Design the piece that closes a robotic mower's tail below its body and leads the charging station's tongue in. Datum: x from the drive axle toward the tail, z from the ground.

It hangs from body bosses facing down at x 190, y ±124, z 132 and x 302, y ±68, z 145, takes 3.9 mm screws from below, and lies flush with the body, whose half width falls from 175 mm at x 130 to 58 mm at x 342. The body's edge climbs ahead of it from z 51 at x 119 to z 131 at x 158, rises above it to z 150 at x 336, and there steps up to z 174, over the tongue. The tongue is 57 mm wide at its tip, lies with its contacts at z 153 to 167.5, and may arrive 15 mm off centre with 80 N behind it. A caster sweeps 62 mm round x 282, up to z 79, and the skirt can float 5 mm forward toward it. Sun, rain and wet grass; 100,000 a year.

Moulded ASA suits the weather, and the direction of draw settles the shape. Drawn along the mower, the four stepped gills on each flank, the charging slot and the screw shelves all release without a slide.

For the same reason each screw sits in a slot that is open toward the front, in a shelf 2.6 mm thick at the joint. The charging slot's floor and roof thin to 2.2 mm. The wall elsewhere is 3.4 mm, and a 0.6 mm seam follows the body's edge.

The slot's cheeks close in at about 40° a side, to 91 mm at x 337.5, where they end at the body's edge. At the skin they catch a tongue about 19 mm off centre, where 15 mm is asked.

The lower edge runs some 50 to 68 mm above the ground. Inside the tail, at z 68, the wall stands at x 349, while the caster at that height reaches x 331. That leaves more than 10 mm even after the 5 mm float.

The model, in CadQuery:

```python
"""Rear skirt."""

import math
import cadquery as cq

WALL = 3.4
SEAM = 0.6
CREASE = [(-183, 0), (-180, 40), (-173, 80), (-161, 116), (-147, 141), (-128, 161), (-102, 173), (-50, 182), (10, 185.5), (77, 182), (130, 175), (172, 167), (208, 156), (268, 133), (300, 113), (326, 89), (342, 58), (349, 28), (351, 0)]
SHOULDER = [(-177, 0), (-174, 39), (-167, 78), (-155, 112), (-142, 136), (-123, 155), (-99, 167), (-49, 175), (10, 177), (76, 174), (128, 167), (169, 159), (205, 148), (264, 124), (295, 104), (320, 81), (336, 54), (342, 27), (344, 0)]
CREASE_PLANE, DECK_PLANE = (113.5, 0.11), (169.5, 0.04)
BODY_EDGE = [(-230, 67), (-171, 64, 4), (-165, 52.5, 4), (-108, 52, 7), (-93, 90, 12), (86, 112, 14), (108, 51, 4), (119, 51, 3), (158, 130.9, 30), (336, 150.5, 4), (338, 174, 2), (400, 178)]
PIMPLE_PITCH = 10
PIMPLE_STEP = 9.7
SKIRT_SCREWS, SHELF = [(190, 124, 132), (302, 68, 145)], 2.6  # x, y, height of the joint; the shelf's thickness
GILLS = [(177, 164, 152.5, 1.1), (215.5, 149.5, 136, 1.03), (254.5, 133, 116.5, 0.96), (290, 113, 93, 0.92)]  # under the band: its crest's x and y, y at the root of its step, its share of the sweep
GILL_STEP, GILL_FRONT, GILL_TUCK, GILL_PLANE = 10, (96, 174), 0.05, (35.5, 0.125)  # a step's length; where the first gill begins; how they lean in; the plane of their lower edge
GILL_SWEEP = [(-4, -48, 0), (0, -39.5, 0.2), (4, -32.5, 0.5), (10, -26, 0.5), (18, -21, 0.35), (28, -16.3, 0.2), (40, -11, 0.15), (53, -5.3, 0.15), (66, 0.5, 0.15), (80, 6.5, 0.15)]  # height over that plane, sweep, rise of the wall's inside
BAND_LINE = [(112, 28), (127, 59), (141, 88), (149, 104), (161, 118.5), (178, 124.8), (208, 127.8), (268, 133.3), (300, 136.2), (326, 138.5), (342, 140), (349, 140.5), (351, 140.7)]  # its lower edge: x, height
BAND_WIDE, BAND_DEEP, BAND_SLOPE = [(100, 5), (140, 5), (180, 8), (360, 11)], 27, 0.2  # x, width; how far it reaches in, and how its underside falls
TAIL = [((222, 106), (222, 106), 1), ((250, 103), (258, 105), 0.95), ((281, 96), (296, 104), 0.55), ((309, 82.5), (326.5, 88.5), 0.35), ((332, 57), (346.6, 58), 0.5), ((345, 28), (355.6, 28), 0.85), ((348.5, 0), (358, 0), 1)]  # at its waist, at the band, share of the flare
TAIL_WAIST, TAIL_TOP, TAIL_LIP = 82, 139, 7.5
TAIL_FLARE = {50: 5.4, 58: 5.4, 66: 4.8, 72: 3, 78: 0.9, 86: 0.1, 98: 0, 112: 0, 126: 0, 140: 0, 154: 0}  # height: how far the lower edge stands out
TAIL_PIMPLES = (7, 129, 4, 1.3, 0.55)  # columns a side, top, rows, radius, height
SKIRT_EDGE = [(100, 48.5), (216, 63.4), (237, 62.1, 8), (251, 57, 8), (300, 62), (370, 69)]
CHEEK_EDGE = [(41, 174.6), (47.6, 172.3, 6), (66.7, 153.2, 10), (76, 149.9)]  # y, height: beside the charging slot the skirt ends in a blunt land
FUNNEL, FUNNEL_START = [(326, 36, 151.5, 170), (362, 66, 146.5, 171)], 335  # x, half width, floor, roof; where its walls begin

XY, XZ, YZ = (cq.Plane.named(name) for name in ("XY", "XZ", "YZ"))


def value_at(table, x):
    """The value at x on a curve that passes through the table's rows and never overshoots them."""
    xs = [row[0] for row in table]
    rates = [(b[1] - a[1]) / (b[0] - a[0]) for a, b in zip(table, table[1:])]
    slopes = [rates[0], *(2 * p * q / (p + q) if p * q > 0 else 0 for p, q in zip(rates, rates[1:])), rates[-1]]
    k = min(max(sum(v <= x for v in xs) - 1, 0), len(xs) - 2)
    h = xs[k + 1] - xs[k]
    t = min(max((x - xs[k]) / h, 0), 1)
    return (1 + 2 * t) * (1 - t) ** 2 * table[k][1] + t * (1 - t) ** 2 * h * slopes[k] + t * t * (3 - 2 * t) * table[k + 1][1] + t * t * (t - 1) * h * slopes[k + 1]


def steps(first, last, count):
    return [first + (last - first) * k / (count - 1) for k in range(count)]


def both(places):
    """Each place on the left and on the right."""
    return [(x, side * y, *rest) for x, y, *rest in places for side in (-1, 1)]


def whole(half):
    """A closed outline from its half."""
    half = [p for p in half if p[1]]
    return [(x, -y, *r) for x, y, *r in half] + half[::-1]


def inset(corners, by):
    """The outline (u, v, radius) moved inward."""
    points = [cq.Vector(*c[:2]) for c in corners]
    hand = math.copysign(1, sum(a.cross(b).z for a, b in zip(points, points[1:] + points[:1])))
    moved = []
    for k, (p, corner) in enumerate(zip(points, corners)):
        a, b = (p - points[k - 1]).normalized(), (points[(k + 1) % len(points)] - p).normalized()
        q = p + cq.Vector(-a.y - b.y, a.x + b.x) * (hand * by / (1 + a.dot(b)))
        moved.append((q.x, q.y, *(max(r - by * hand * math.copysign(1, a.cross(b).z), 0.4) for r in corner[2:] if r)))
    return moved


def outline(corners, level=0, plane=XY):
    """A closed wire through corners (u, v) or (u, v, radius)."""
    points, turns = [cq.Vector(*c[:2], level) for c in corners], []
    for k, (p, corner) in enumerate(zip(points, corners)):
        a, b = (points[k - 1] - p).normalized(), (points[(k + 1) % len(points)] - p).normalized()
        r, half = sum(corner[2:]), a.getAngle(b) / 2
        turns.append([p + a * (r / math.tan(half)), p + (a + b).normalized() * (r / math.sin(half) - r), p + b * (r / math.tan(half))] if r else [p])
    edges = []
    for turn, following in zip(turns, turns[1:] + turns[:1]):
        turn = [plane.toWorldCoords(p) for p in turn]
        edges += [cq.Edge.makeThreePointArc(*turn)] if len(turn) == 3 else []
        edges.append(cq.Edge.makeLine(turn[-1], plane.toWorldCoords(following[0])))
    return cq.Wire.assembleEdges(edges)


def oblong(u0, u1, v0, v1, r=0):
    return [(u0, v0, r), (u1, v0, r), (u1, v1, r), (u0, v1, r)]


def prism(corners, start, end, plane=XY):
    """The outline drawn out from start to end."""
    return cq.Solid.extrudeLinear(outline(corners, start, plane), [], plane.zDir * (end - start))


def across(corners, y0=-300, y1=300):
    """A side view (x, z) drawn out across the mower."""
    return prism(corners, -y0, -y1, XZ)


def below(edge, lift=0):
    """All that lies under a line (x, z) of the side view."""
    return across(inset([*edge, (edge[-1][0], -60), (edge[0][0], -60)], -lift))


def shrunk(half, by):
    """A smooth half outline moved inward."""
    points = [cq.Vector(half[1][0], -half[1][1]), *(cq.Vector(*p) for p in half), cq.Vector(half[-2][0], -half[-2][1])]
    ways = [((p - a).normalized() + (b - p).normalized()).normalized() for a, p, b in zip(points, points[1:], points[2:])]
    return [(x + way.y * by, y - way.x * by) for (x, y), way in zip(half, ways)]


def ring(half, z, slope, like):
    """A smooth closed wire through a half outline, in a sloping plane. Rings of one loft are spaced like one outline."""
    run = [0.0]
    for a, b in zip(like, like[1:]):
        run.append(run[-1] + math.dist(a, b))
    return cq.Wire.assembleEdges([
        cq.Edge.makeSpline([cq.Vector(x, side * y, z + slope * x) for x, y in half], tangents=[cq.Vector(0, side, 0), cq.Vector(0, -side, 0)], parameters=run, scale=False)
        for side in (1, -1)
    ])


def upper_rings(t):
    """From the crease over the shoulder to the deck, t under the skin."""
    (crease, lean), (deck, slope) = CREASE_PLANE, DECK_PLANE
    return [ring(shrunk(CREASE, t), crease, lean, CREASE), ring(shrunk(CREASE, t + 1.5), crease + 4, lean, CREASE),
            *(ring(shrunk(SHOULDER, by + t * a), deck - drop - t * b, slope, CREASE) for by, drop, a, b in ((0, 7.5, 1, 0.3), (1, 5.2, 0.85, 0.55), (3.2, 3.6, 0.5, 0.85), (19, 0, 0.1, 1)))]


def pimple(place, out, r, high):
    foot = cq.Plane(place, cq.Vector(-out.y, out.x), out)
    rings = [
        cq.Wire.assembleEdges([cq.Edge.makeCircle(r * wide, cq.Vector(0, 0, high * up), cq.Vector(0, 0, 1), a, a + 180) for a in (0, 180)])
        for wide, up in ((1.2, -0.7), (0.75, 0.5), (0.25, 1))
    ]
    return cq.Solid.makeLoft(rings).moved(cq.Location(foot))


def lipped(half, lip=TAIL_LIP):
    """The outline with the lip that stands out under the charging slot."""
    return [(x + lip * max(0, 1 - (y / 100) ** 2) * (x > 0), y) for x, y in half]


def skirt_hull(t=0):
    """What the skirt stays within: flush with the body, but for the lip."""
    crease, lean = CREASE_PLANE
    lip = [ring(lipped(shrunk(CREASE, t), TAIL_LIP * share), crease - drop - t * 0.4, lean, CREASE) for drop, share in ((7, 0.93), (4, 0.75))]
    return cq.Solid.makeLoft([ring(lipped(shrunk(CREASE, t - 1.3), TAIL_LIP - 1.3), 30 - t, 0, CREASE), *lip, *upper_rings(t)[:4]], True)


def skirt_band(t=0):
    """The band, from one fin's tip round the tail to the other. Its rounded nose runs out of the hull."""
    half = [cq.Vector(*lipped([(x, value_at(CREASE, x))])[0], z) for x, z in BAND_LINE]
    path, sections = cq.Edge.makeSpline([cq.Vector(p.x, -p.y, p.z) for p in half[:-1]] + half[::-1]), []
    for share in steps(0, 1, 61):
        place, way = path.positionAt(share), path.tangentAt(share)
        wide = value_at(BAND_WIDE, place.x)
        nose = inset([(-5, 45), (-5, 1.9 * wide), (2.2, 0, 0.6 * wide), (BAND_DEEP, -BAND_DEEP * BAND_SLOPE), (BAND_DEEP, 45)], t)
        sections.append(outline([(u + 2 * t * (k > 2), v + 2 * t * (k % 4 == 0), *r) for k, (u, v, *r) in enumerate(nose)], 0, cq.Plane(place, cq.Vector(-way.y, way.x), way)))
    return cq.Solid.makeLoft(sections)


def skirt_gills(t=0):
    """A stepped outline that sweeps forward as it falls, t under the skin."""
    (foot, slope), sections = GILL_PLANE, []
    for high, sweep, rise in GILL_SWEEP:
        tuck, half = GILL_TUCK * (GILL_SWEEP[-2][0] - high), [(GILL_FRONT[0] - 20 - 2 * t, GILL_FRONT[1] + 2)]
        for x, crest, root, share in GILLS:
            half += [(x + sweep * share, crest - tuck, 4.4), (x + sweep * share + GILL_STEP, root - tuck, 2)]
        half[-1] = (half[-1][0] + 4, half[-1][1] - 8)
        plane = cq.Plane((0, 0, foot + high + rise * t - 0.2 * t * (high < 0)), (1, 0, slope), (-slope, 0, 1))
        sections.append(outline(inset(whole([(x * math.hypot(1, slope), *rest) for x, *rest in half]), t), 0, plane))
    return cq.Solid.makeLoft(sections)


def skirt_tail(t=0):
    """The tail's shell leans out from its waist to the lip, and flares at its lower edge."""
    sections = []
    for z, flare in TAIL_FLARE.items():
        lean = max(z - TAIL_WAIST, 0) / (TAIL_TOP - TAIL_WAIST)
        plan = [(a[0] + (b[0] - a[0]) * lean, a[1] + (b[1] - a[1]) * lean) for a, b, _ in TAIL]
        half = [cq.Vector(*shrunk([(0, 106), *plan], t - flare * share)[k], z + t * (z > 150) - t * (z < 55)) for k, (_, _, share) in enumerate(TAIL, 1)]
        shell = cq.Edge.makeSpline([cq.Vector(p.x, -p.y, p.z) for p in half[:-1]] + half[::-1], parameters=list(range(2 * len(half) - 1)))
        sections.append(cq.Wire.assembleEdges([shell, cq.Edge.makeLine(shell.endPoint(), shell.startPoint())]))
    return cq.Solid.makeLoft(sections)


def tail_pimples():
    """Staggered rows of flat, domed pimples on the tail's rear face."""
    (columns, top, rows, r, high), found = TAIL_PIMPLES, []
    tail = skirt_tail()
    rear = cq.Workplane(obj=tail).faces(">X").val()
    for column in range(-columns, columns + 1):
        for row in range(rows):
            y, z = column * PIMPLE_PITCH, top - (PIMPLE_STEP + 2) * (row + column % 2 / 2)
            line = cq.Edge.makeLine(cq.Vector(300, y, z), cq.Vector(400, y, z))
            place = cq.Vector(*max(v.toTuple() for v in line.intersect(tail).Vertices()))
            found.append(pimple(place, rear.normalAt(place), r, high))
    return cq.Workplane().newObject(found)


def funnel(t=0, past=0):
    """The charging slot, grown by t."""
    return cq.Solid.makeLoft([outline(oblong(-half - t, half + t, z0 - t, z1 + t, 4 + t), x - past * (k == 0), YZ) for k, (x, half, z0, z1) in enumerate(FUNNEL)], True)


def skirt_form(t=0):
    return cq.Workplane(obj=skirt_gills(t)).union(skirt_tail(t)).union(skirt_band(t)).intersect(skirt_hull(t))


def skirt_shelf(x, y, z):
    """A shelf with an open slot for a screw"""
    side = math.copysign(1, y)
    shelf = cq.Solid.makeLoft([outline(oblong(y - side * (8 + lean), y + side * 60, z - SHELF - lean, z + lean), x + run, YZ) for run, lean in ((-10, -0.1), (110, 1.1))], True)
    slot = prism([(x - 11, y - 2.4), (x + 2.3, y - 2.2, 2), (x + 2.3, y + 2.2, 2), (x - 11, y + 2.4)], z - 6, z + 1)
    return cq.Workplane(obj=shelf).cut(slot)


# the hollow leaves the walls of the charging slot and the screws' shelves
hollow = skirt_form(WALL).cut(cq.Workplane(obj=funnel(2.2)).intersect(across(oblong(FUNNEL_START, 400, 120, 200))))
for place in both(SKIRT_SCREWS):
    hollow = hollow.cut(skirt_shelf(*place))

skirt = (
    skirt_form()
    .cut(hollow)
    .intersect(below([(BODY_EDGE[7][0] - 4.9, 41), *BODY_EDGE[8:]], -SEAM))
    .cut(funnel(0, 0.1))
    .cut(below(SKIRT_EDGE))
)
for side in (-1, 1):
    skirt = skirt.cut(prism([(side * y, *rest) for y, *rest in (*CHEEK_EDGE, (CHEEK_EDGE[-1][0], 180))], 330, 345, YZ))

result = skirt.union(tail_pimples())
```
